Between the main bearing and the worm wheel of a rotary table sits a ring that clamps the bearing's inner ring and carries the home mark. The inner ring's rear face runs from 200 to 229.9 mm diameter; the wheel's front face lies 16 mm behind it, and the spindle between them is 150 mm. Inside the bearing the spindle is 200 mm, and its step down to 150 is ground to the bearing's width, so that the ring seats on the step and still nips the inner ring. Eight M10 screws pass from the wheel into the spindle on a 176 mm circle, the first at 0°, with two 10 mm dowels on the same circle at 22.5° and 202.5°; the joint passes 940 Nm at its peak. Midway between bearing and wheel, an inductive switch looks inward with its face at radius 123 mm, and must see the end of an 8 × 24 mm steel pin at radius 122.5 once a turn. It runs in gear oil. Fifty a year are made.

The ring must be parallel, since it sets the wheel square to the bearing. C45 turned from bar does this, and the holes are drilled and reamed afterwards. The reamer goes through the dowel holes once more at a trial assembly with wheel and spindle, or two close dowels might not enter all three pieces.

It is 16 thick with a 150 bore. The outside is 215, so it presses on a band about 6 wide of the inner ring, between the chamfers, and stays clear of the outer one.

The eight screw holes are 11, with play. The two dowel holes are a close 10, because the dowels carry the torque: 940 Nm at 88 mm radius puts 5.3 kN on each, or 68 MPa in shear.

The home pin sits in a radial hole at 0°, 9 deep. From a rim at radius 107.5 that puts its end at 122.5. The hole is 7.98, so the press fit alone holds the pin. It stops 5 short of the screw hole behind it.

The part in OpenSCAD (millimetres):

```openscad
// Wheel spacer. Z runs along the spindle from the main bearing's front face:
// the ring meets the inner ring's rear face at Z = 25 and the wheel at Z = 41.

$fn = 96;

CLEARANCE_M10 = 11;
SPINDLE_D = 150;
FLANGE_D = 215;
BEARING_W = 25;
WHEEL_FRONT = 41;
SPINDLE_PCD = 176;
DOWEL_D = 10;
DOG_X = (BEARING_W + WHEEL_FRONT) / 2;
DOG_D = 8;
DOG_GRIP = 9;
DOG_SEAT_D = DOG_D - 0.02;  // its fit alone holds it

BORE_CHAMFER = 1;  // at the bearing end
EDGE_CHAMFER = 0.5;
eps = 0.01;

// Evenly spaced places on a bolt circle about Z.
module circle_of(count, diameter, start = 0) {
    for (k = [0 : count - 1])
        rotate([0, 0, start + 360 * k / count])
            translate([diameter / 2, 0, 0])
                children();
}

// Half the section of the turned ring.
module half_section() {
    bore = SPINDLE_D / 2;
    rim = FLANGE_D / 2;
    polygon([
        [bore + BORE_CHAMFER, BEARING_W],
        [rim - EDGE_CHAMFER, BEARING_W],
        [rim, BEARING_W + EDGE_CHAMFER],
        [rim, WHEEL_FRONT - EDGE_CHAMFER],
        [rim - EDGE_CHAMFER, WHEEL_FRONT],
        [bore + EDGE_CHAMFER, WHEEL_FRONT],
        [bore, WHEEL_FRONT - EDGE_CHAMFER],
        [bore, BEARING_W + BORE_CHAMFER]
    ]);
}

// A hole along Z through the whole width.
module through_hole(d) {
    translate([0, 0, BEARING_W - eps])
        cylinder(d = d, h = WHEEL_FRONT - BEARING_W + 2 * eps);
}

difference() {
    rotate_extrude($fn = 360) half_section();

    // wheel screws
    circle_of(8, SPINDLE_PCD) through_hole(CLEARANCE_M10);

    // wheel dowels
    circle_of(2, SPINDLE_PCD, 22.5) through_hole(DOWEL_D);

    // dog seat, in from the rim
    translate([FLANGE_D / 2 - DOG_GRIP, 0, DOG_X])
        rotate([0, 90, 0])
            cylinder(d = DOG_SEAT_D, h = DOG_GRIP + eps);
}
```
